A glue head's aluminium block runs at 195 °C and hangs below a clamp that should stay cooler. This part fills the space between them. Take the block's left edge and its flat top as datum. The top is flat from 21 mm inwards; from there it slopes down to 10 mm lower at the left edge. The clamp's underside is 8 mm above the flat, and covers the first 26 mm from the edge over the block's full 22 mm depth. Two 7 mm steel posts, 4.5 and 21.5 mm from the edge and midway across the depth, pass through and carry the whole clamping force. This part therefore carries none. We need 200 a year.

With the posts taking the load, the filler can be chosen for heat alone. Carbon-filled PTFE stands 260 °C and conducts far less than metal. It would creep under a screw, but here nothing presses on it.

The underside follows the block's slope, so the piece is 7.7 mm high over the flat and 17.7 mm at the left edge. That stops 0.3 mm short of the clamp. PTFE grows a lot: 17.7 mm x 0.0001 per K x 150 K is about 0.27 mm, which the gap only just takes up, so the fit is to be tested hot. Without it, the barrier would push against the clamp.

In plan it matches the clamp at 26 x 22 mm. Two 7.2 mm holes slip over the posts. It is milled from plate and drilled in a jig, which suits a small piece with one sloping face.

The model, in CadQuery:

```python
"""Heat barrier. The block's left edge lies at x = -67, its flat top at z = 60 and the middle of its depth at y = 0."""

import cadquery as cq

HEAD_W = 22
BLOCK_XS, BLOCK_H, BLOCK_BEVEL = (-67, -HEAD_W / 2), 60, (21, 10)
ROD_X = -54
CLAMP_W = 26
CLAMP_ZS = (68, 102)
CLAMP_BOLT = 8.5
POST_D = 7  # carry the jaw screws' pull past the heat barrier


def about(half, middle=0):
    return middle - half, middle + half


CLAMP_BOLTS = [(x, 0) for x in about(CLAMP_BOLT, ROD_X)]
BARRIER_TOP = CLAMP_ZS[0] - 0.3  # room to grow when hot

left, right = about(CLAMP_W / 2, ROD_X)
barrier = (
    cq.Workplane("XZ")
    .polyline([
        (BLOCK_XS[0], BLOCK_H - BLOCK_BEVEL[1]),
        (BLOCK_XS[0] + BLOCK_BEVEL[0], BLOCK_H),
        (right, BLOCK_H),
        (right, BARRIER_TOP),
        (left, BARRIER_TOP),
    ])
    .close()
    .extrude(HEAD_W / 2, both=True)
    .faces(">Z")
    .workplane(origin=(0, 0, BARRIER_TOP))
    .pushPoints(CLAMP_BOLTS)
    .hole(POST_D + 0.2)
)

result = barrier
```
